This is the left half of the body of an unmanned survey aeroplane, 60 a year. Datum: wing root leading edge, centre plane (where it meets the right half); y aft, z up, mm.

- Covers two battery packs, together 133 wide, from y -200 to 10 and z -148 to -28.
- Bonds to frames at y -352, -206, 12, 312, 560 and 860. Ends at y 1044, ahead of the motor.
- Passes a 30 tube at (112, 5), a 16 × 14 oval one at (235, -4) and wing leads at (185, -1).
- Openings on the centre line: top hatches 294 long from y -328 and 160 from 135; an air inlet panel 176 from 358; a belly door, 26 to 275; landing gear, -76 to -24; the tailplane, from 907.
- Takes a 12 button at (198, -133).
- Has a 7 cooling inlet in the nose at (-425, -128). On the centre plane it passes the pitot's 9 sleeve at z -62, and through the belly the fin's 8 spar at y 992 and the rudder's lead, in a 12 hole, at y 956.
- Takes four 2.2 screws: two for the satellite antenna and one for each top hatch's hinge.
- Landing pushes up with 220 N at y 960.
- Low drag; stands in sun.

The body is 1.49 m long and smoothly curved, and 60 a year justify a tool but not hours of laminating. I form it from ASA, which stands sunlight, in a hollow tool that gives the outside its shape, then rout, drill and paint it.

Splitting on the centre plane makes each half an open dish about 115 mm deep. Top and belly fall 1.5 degrees toward the side, so it draws straight out. The wall is drawn at an even 1.5 mm, but forming stretches the sheet to about 1.8 times its area. So I start from 3 mm sheet, which leaves 3 / 1.8 = 1.7 mm on average, more near the seam and less in the deep corners; the frames are trimmed where the formed wall is thicker than drawn, and bedded in thickened epoxy where it is thinner. Behind the hatch rims and blocks a thicker wall is routed back to 1.5 mm from inside, so that they fit and the hatches lie flush. At y 560 the landing load bends the closed body by 220 × 0.4 = 88 N·m, or about 5 MPa; at the openings it may be three times that, still well under ASA's yield of about 40 MPa.

The openings are routed with 10.5 mm corners, so no sharp notch starts a crack. The tube holes are 0.3 mm over size for glue. Each half stops 0.09 mm short of the centre plane, which leaves a glue line between them. Such thin edges alone would make a weak butt joint, so glass tape 25 mm wide, or a hatch rim or block, laps the seam from inside. The smaller holes are drilled afterwards in a jig.

The model, in CadQuery:

```python
"""Left fuselage shell."""

import math
import cadquery as cq


def tilted(y, z, angle=0):
    """A place on the centre plane, turned about the x axis."""
    return cq.Location((0, y, z), (1, 0, 0), angle)


class Hatch:
    """An opening that runs aft from its frame; way tells which end has the hinge."""

    def __init__(self, frame, length, way=1):
        self.frame, self.length, self.way = frame, length, way


PITCH, DATUM_HEIGHT, INCIDENCE = 4, 428, 3
STANCE = tilted(0, DATUM_HEIGHT, -PITCH)
BOND = 0.15  # glue line
SEAM = 0.09  # half the glue line between two shells
POD_WALL = 1.5
ROOF = 1.5  # draft of top and belly toward the centre seam
POD = [(-447, 5, -106, -109, -112, 2.0, 2.0, 0),
       (-445, 16, -100, -108, -119, 2.0, 2.0, 0),
       (-440, 28, -94, -106, -128, 2.0, 2.0, 1),
       (-430, 43, -84, -103, -140, 1.9, 2.0, 2),
       (-410, 61, -68, -96, -155, 1.9, 2.1, 4),
       (-380, 77, -48, -85, -167, 1.8, 2.6, 7),
       (-335, 91, -26, -70, -173, 1.8, 3.3, 10),
       (-275, 101, -5, -55, -176, 1.8, 4.0, 12),
       (-200, 109, 12, -40, -176, 1.8, 4.4, 13),
       (-120, 113, 24, -27, -176, 1.9, 4.6, 14),
       (-40, 115, 33, -15, -176, 2.2, 4.6, 14),
       (40, 115, 38, -8, -176, 3.2, 4.6, 14),
       (130, 115, 36, -8, -175, 3.8, 4.6, 14),
       (230, 113, 24, -20, -173, 3.8, 4.4, 14),
       (320, 102, 7, -38, -169, 3.4, 4.0, 12),
       (400, 82, -10, -54, -164, 3.0, 3.6, 9),
       (520, 59, -30, -72, -157, 2.7, 3.0, 5),
       (660, 48, -44, -85, -150, 2.6, 2.7, 2),
       (820, 44, -47, -88, -144, 2.7, 2.5, 1),
       (930, 42, -45, -86, -137, 2.8, 2.4, 0),
       (1000, 38, -46, -84, -127, 2.5, 2.2, 0),
       (1044, 35, -48, -83, -118, 2.1, 2.1, 0)]
CONE_END = POD[-1][0]
PORT_D, PORT = 7, (30, -425, -128)  # cooling inlets in the nose
PORT_WAY = (0.5, -0.8, -0.33)
PITOT_Z = -62
SLEEVE_D = 9
BUTTON_Y, BUTTON_Z, BUTTON_D = 198, -133, 12
HATCHES = {"Front": Hatch(tilted(-328, -48, 11.5), 294, -1),
           "Rear": Hatch(tilted(135, 27, -8), 160, 1)}
BELLY = Hatch(tilted(275, -158, 180), 249)  # door to the payload and the power board
SCOOP = Hatch(tilted(358, -11, -10), 176)  # the inlet is a panel of its own
CORNER_R = 10.5
HINGE_SCREW = (8, 9)
GNSS_Y = 49
GNSS_PITCH = (88, 48)
GEAR_Y = -50
GEAR_NOTCH = (52, -163)
MAIN_SPAR_Y, MAIN_SPAR_Z, MAIN_SPAR_D = 112, 10.5, 30
REAR_SPAR_Y, REAR_SPAR_Z, REAR_SPAR_D = 235, 8.5, 14
SOCKET_FLOAT = 2  # the rear socket is so much wider fore and aft, so that the spars' spacing may differ from the sockets'
PLUG, PLUG_Y, PLUG_Z = (44, 14), 185, 9
TAIL_NOTCH = (907, -57.5)
FIN_LEAD_D = 12
FIN_SWEEP = 8.6
FIN_SPAR_Y, FIN_SPAR_D = -20, 8  # along the rudder's hinge line
RUDDER_REACH = 66
RUDDER_TOP = (995, 195)
SERVO_LEAD = 10.5


def quadrant(y, half, chine, edge, fullness, lean, roof):
    """A quarter of a section, from the centre plane to the chine."""
    high, way = abs(edge - chine), math.copysign(1, edge - chine)
    fall = min(half * math.tan(math.radians(roof)), high / 3)
    turns = [k * math.pi / 400 for k in range(201)]
    shares = [(max(math.sin(t), 0) ** (2 / fullness), max(math.cos(t), 0) ** (2 / fullness) * (k < 200)) for k, t in enumerate(turns)]
    fine = [cq.Vector((half - lean * up) * out, y, chine + way * (high - fall * out) * up) for out, up in shares]
    run = [0]
    for a, b in zip(fine, fine[1:]):
        run.append(run[-1] + (b - a).Length)
    points = [fine[0]]
    for k in range(1, 7):
        s = run[-1] * k / 7
        i = sum(r <= s for r in run) - 1
        points.append(fine[i] + (fine[i + 1] - fine[i]) * ((s - run[i]) / (run[i + 1] - run[i])))
    points.append(fine[-1])
    ways = [cq.Vector(half - lean, 0, -way * fall), cq.Vector(lean, 0, -way * (high - fall))]
    return cq.Edge.makeSpline(points, [w.normalized() * (run[-1] / 7) for w in ways], parameters=list(range(8)), scale=False)


def even(rows, count):
    """Rows at even steps, on curves that pass through the given ones without overshoot."""
    steps = [math.hypot(b[0] - a[0], 4 * max(abs(b[i] - a[i]) for i in (1, 2, 4))) for a, b in zip(rows, rows[1:])]
    rates = [[(v - u) / h for u, v in zip(a, b)] for a, b, h in zip(rows, rows[1:], steps)]
    slopes = [rates[0], *([2 * p * q / (p + q) if p * q > 0 else 0 for p, q in zip(a, b)] for a, b in zip(rates, rates[1:])), rates[-1]]
    out = []
    for i in range(count):
        s, k = i * sum(steps) / (count - 1), 0
        while k < len(steps) - 1 and s > steps[k]:
            s, k = s - steps[k], k + 1
        t, h = s / steps[k], steps[k]
        out.append([(1 + 2 * t) * (1 - t) ** 2 * a + t * (1 - t) ** 2 * h * p + t * t * (3 - 2 * t) * b + t * t * (t - 1) * h * q
                    for a, b, p, q in zip(rows[k], rows[k + 1], slopes[k], slopes[k + 1])])
    return out


def row_at(rows, x):
    """The row at x, on straight lines between the given ones and past their ends."""
    a, b = next(((a, b) for a, b in zip(rows, rows[1:]) if x <= b[0]), rows[-2:])
    return [u + (v - u) * (x - a[0]) / (b[0] - a[0]) for u, v in zip(a, b)]


def fuller(fullness, half, high, wall):
    """The fullness that keeps a wall even round the corner of a quarter section."""
    if min(half, high) < 8:
        return fullness
    share = 2 ** (-1 / fullness)
    return -1 / math.log2(share + wall * (share * (half + high) - math.hypot(half, high)) / (2 * half * high))


def inset(rows, wall, count):
    """The rows of the room that lies one wall inside the given rows, open at the rear end."""
    fine, curves = even(rows, 10 * count), {}
    for i, way in ((1, 1), (2, 1), (4, -1)):
        normals = [cq.Vector(-way * (b[i] - a[i]), way * (b[0] - a[0]), 0).normalized() for a, b in zip([fine[0], *fine], [*fine[1:], fine[-1]])]
        curves[i] = [(r[0] - wall * n.x, r[i] - wall * n.y) for r, n in zip(fine, normals)]
    first, last = rows[0][0] + wall, rows[-1][0] + 1
    ys = [first + (r[0] - rows[0][0]) * (last - first) / (rows[-1][0] - rows[0][0]) for r in even(rows, count)]
    return [[row_at(curves[i], y)[1] if i in curves else v for i, v in enumerate(row_at(fine, y))] for y in ys]


def hull(rows, wall, count, roof=0):
    """A smooth body along y through rows; with a wall, the room inside it."""
    wires = []
    for y, half, top, chine, bottom, above, below, lean in inset(rows, wall, count) if wall else even(rows, count):
        if min(half, top - chine, chine - bottom) > 0.8:
            above, below = fuller(above, half, top - chine, wall), fuller(below, half - lean, chine - bottom, wall)
            left = [quadrant(y, half, chine, top, above, 0, roof), quadrant(y, half, chine, bottom, below, lean, roof)]
            wires.append(cq.Wire.assembleEdges([*left, *(e.mirror("YZ") for e in left[::-1])]))
    return cq.Solid.makeLoft(wires)


def pod(wall=0):
    return hull(POD, wall, 48, roof=ROOF)


def rod(at, d, reach):
    """A cylinder on the z axis of a place, with the same reach to each side."""
    return cq.Solid.makeCylinder(d / 2, 2 * reach, cq.Vector(0, 0, -reach)).moved(at)


def facing(point, way):
    """A place whose z axis points the given way."""
    normal = cq.Vector(*way)
    return cq.Location(cq.Plane(cq.Vector(*point), normal.cross(cq.Vector(0, 0, 1)), normal))


POD_LINES = even(POD, 500)


def pod_height(x, y):
    """The height of the top skin."""
    _, half, top, chine, _, fullness, _, _ = row_at(POD_LINES, y)
    out = abs(x) / half
    up = (1 - out**fullness) ** (1 / fullness)
    return chine + (top - chine - half * math.tan(math.radians(ROOF)) * out) * up


def on_pod(x, y):
    """A place on the top skin, with its z axis pointing out."""
    slope = lambda dx, dy: (pod_height(x + dx, y + dy) - pod_height(x - dx, y - dy)) / 2
    normal = cq.Vector(-slope(1, 0), -slope(0, 1), 1)
    return cq.Location(cq.Plane(cq.Vector(x, y, pod_height(x, y)), cq.Vector(1, 0, slope(1, 0)), normal))


def on_side(y, z):
    """A place on the left side below the chine, with its z axis pointing out."""
    def half_at(z):
        _, half, _, chine, bottom, _, fullness, lean = row_at(POD_LINES, y)
        out = 1
        for _ in range(8):
            up = (chine - z) / (chine - bottom - half * math.tan(math.radians(ROOF)) * out)
            out = (1 - up**fullness) ** (1 / fullness)
        return (half - lean * up) * out
    return facing((half_at(z), y, z), (1, 0, (half_at(z - 1) - half_at(z + 1)) / 2))


def hatch_end(hatch, end):
    """Where the crown crosses one end of a hatch."""
    local = lambda y: (hatch.frame.inverse * cq.Location((0, y, pod_height(0, y)))).toTuple()[0][1]
    y = (hatch.frame * cq.Location((0, end, 0))).toTuple()[0][1]
    for _ in range(6):
        y += end - local(y)
    return y


def hinge_screw(hatch):
    """The left screw of the hinge's fixed leaf."""
    seat = on_pod(0, hatch_end(hatch, 0 if hatch.way > 0 else hatch.length))
    return seat * cq.Location((HINGE_SCREW[0], -hatch.way * HINGE_SCREW[1], 1.05))


RUDDER_LINE = STANCE.inverse * tilted(*RUDDER_TOP, -FIN_SWEEP)  # z runs up the hinge line
BUTTON = on_side(BUTTON_Y, BUTTON_Z)
GNSS_SCREWS = [on_pod(GNSS_PITCH[0] / 2, GNSS_Y + k * GNSS_PITCH[1] / 2) for k in (-1, 1)]
GEAR = Hatch(tilted(GEAR_Y + GEAR_NOTCH[0] / 2, GEAR_NOTCH[1], 180), GEAR_NOTCH[0])
TAIL = Hatch(tilted(*TAIL_NOTCH), CONE_END - TAIL_NOTCH[0] + 30)


def hatch_opening(hatch):
    """A hatch's opening, carried through the fuselage from side to side."""
    block = cq.Workplane("XY").box(300, hatch.length, 80, centered=(True, False, False)).edges("|X").fillet(CORNER_R)
    return block.val().moved(hatch.frame)


def side_openings():
    """Where the spar sockets and the wing's leads pass the fuselage's side."""
    return (
        cq.Workplane("YZ")
        .moveTo(MAIN_SPAR_Y, MAIN_SPAR_Z)
        .circle(MAIN_SPAR_D / 2 + BOND)
        .moveTo(REAR_SPAR_Y, REAR_SPAR_Z)
        .slot2D(REAR_SPAR_D + SOCKET_FLOAT + 2 * BOND, REAR_SPAR_D + 2 * BOND)
        .moveTo(PLUG_Y, PLUG_Z)
        .slot2D(PLUG[0] - 4, PLUG[1] - 2)
        .extrude(150)
        .rotate((0, 0, 0), (1, 0, 0), -INCIDENCE)
    )


def fin_holes():
    """Where the fin's spar and the rudder's lead pass the belly: place, diameter, and reach to each side of the place."""
    return [(RUDDER_LINE * cq.Location((0, FIN_SPAR_Y, 38)), FIN_SPAR_D + 2 * BOND, 14),
            (RUDDER_LINE * cq.Location((0, SERVO_LEAD - RUDDER_REACH, 36)), FIN_LEAD_D, 14)]


def shell_holes():
    """The drilled holes of the left half: place, diameter, and reach to each side of the place."""
    holes = [(facing(PORT, PORT_WAY), PORT_D, 9),
             (facing((0, -402, PITOT_Z), (0, -1, 0)), SLEEVE_D + 0.2, 16), *fin_holes()]
    screws = [*GNSS_SCREWS, *(hinge_screw(hatch) for hatch in HATCHES.values())]
    holes += [(at, 2.5, 5) for at in screws]
    return holes + [(BUTTON, BUTTON_D + 0.2, 6)]


left_half = cq.Workplane("XY").box(150 - SEAM, 1600, 260, centered=False).translate((SEAM, -500, -200))
hatches = [hatch_opening(hatch) for hatch in (*HATCHES.values(), BELLY, SCOOP, GEAR, TAIL)]
holes = [rod(at, d, reach) for at, d, reach in shell_holes()]

shell = (
    cq.Workplane(obj=pod())
    .intersect(left_half)
    .cut(cq.Workplane(obj=pod(POD_WALL)))
    .cut(cq.Compound.makeCompound(hatches))
    .cut(side_openings())
    .cut(cq.Compound.makeCompound(holes))
)

result = shell
```
